The lug joins a vacuum lid to its hinge pin and also stops the lid when open. Datum: pin axis, lid shut. It is welded under a flat steel tab whose underside is 45 mm above the pin and whose end is 5 mm ahead of it. The lid's disc edge is 78 mm ahead. The pin turns in a pressed-in bush, 14 mm outside, with a 1 mm flange on the outer face. From the lug's inner face to the fixed cheek is 10 mm. A gas strut's M8 ball stud sits 60 mm ahead and 26 mm below, pushing up with 0.8 kN. At 95 degrees the lug must land on a fixed 12 mm bar, 55 mm below the pin, with about 3 kN. The pin floats 0.8 mm up and down. 600 a year, two per lid.

Four points in one plane suit a laser-cut plate. I use 8 mm S355; with the bush's 1 mm flange it leaves 1 mm to the cheek. The top edge is a 61 mm weld seam that starts 74 mm ahead of the pin, just clear of the disc. An ear below it carries the strut's stud in a tapped hole. Behind the pin a tail sticks out. When the lid is open the tail hangs down behind the stop bar, with its contact edge upright, so the pin's float slides the edge along the bar and doesn't change the opening angle. At the tail's root 3 kN acts on a lever of about 19 mm, which gives roughly 75 MPa. The free corners have 4 mm radii. The 14 mm bush hole is reamed after welding, in line with its partner.

The model, in OpenSCAD:

```openscad
// Hinge lug.

$fn = 96;

PLATE = 8;
TAB_END = 390;
HINGE_Y = 395;
HINGE_DROP = 45;  // the pin lies under the tab
PIN_D = 12;
LUG_FRONT = -74;
LUG_R = 18;
LUG_TAIL = 14;
BUSH_D = 14;
OPEN = 95;  // 12 degrees past centre, where the lugs' tails land on the stop bar
STOP_AT = [0, -55];
STRUT_TOP = [-60, -26];
EAR_R = 16;
STRUT_THREAD = 8;
CORNER_R = 4;
eps = 0.1;

function turned(p, a) = [p.x * cos(a) - p.y * sin(a), p.x * sin(a) + p.y * cos(a)];

// Arc of radius r that rounds corner p between its neighbours a and b.
function arc(a, p, b, r, steps = 24) =
    let (
        u = (a - p) / norm(a - p),
        v = (b - p) / norm(b - p),
        half = acos(u * v) / 2,
        centre = p + (u + v) / norm(u + v) * r / sin(half),
        start = p + u * r / tan(half) - centre,
        sweep = -sign(cross(u, v)) * (180 - 2 * half)
    )
    [for (i = [0:steps]) centre + turned(start, sweep * i / steps)];

// The tail's edge stands upright when the lid is open, so that the pin's float doesn't move the stop.
module lug_blank() {
    edge = STOP_AT.x + PIN_D / 2;
    tip = STOP_AT.y - 10;
    tail = [for (corner = [[edge, -2 * LUG_R], [edge, tip], [edge + LUG_TAIL, tip]]) turned(corner, OPEN)];
    ear = STRUT_TOP.y - EAR_R;
    outline = concat(
        [[LUG_FRONT, HINGE_DROP], [LUG_FRONT, ear], [LUG_R, -LUG_R]],
        tail,
        [[TAB_END - HINGE_Y - PLATE, HINGE_DROP]]
    );
    last = len(outline) - 1;

    // The two corners at the tab stay sharp.
    linear_extrude(height = PLATE)
        polygon(concat(
            [outline[0]],
            [for (i = [1:last - 1]) each arc(outline[i - 1], outline[i], outline[i + 1], CORNER_R)],
            [outline[last]]
        ));
}

module hole(d) {
    translate([0, 0, -eps])
        cylinder(d = d, h = PLATE + 2 * eps);
}

difference() {
    lug_blank();
    hole(BUSH_D);
    translate(STRUT_TOP)
        hole(STRUT_THREAD);
}
```
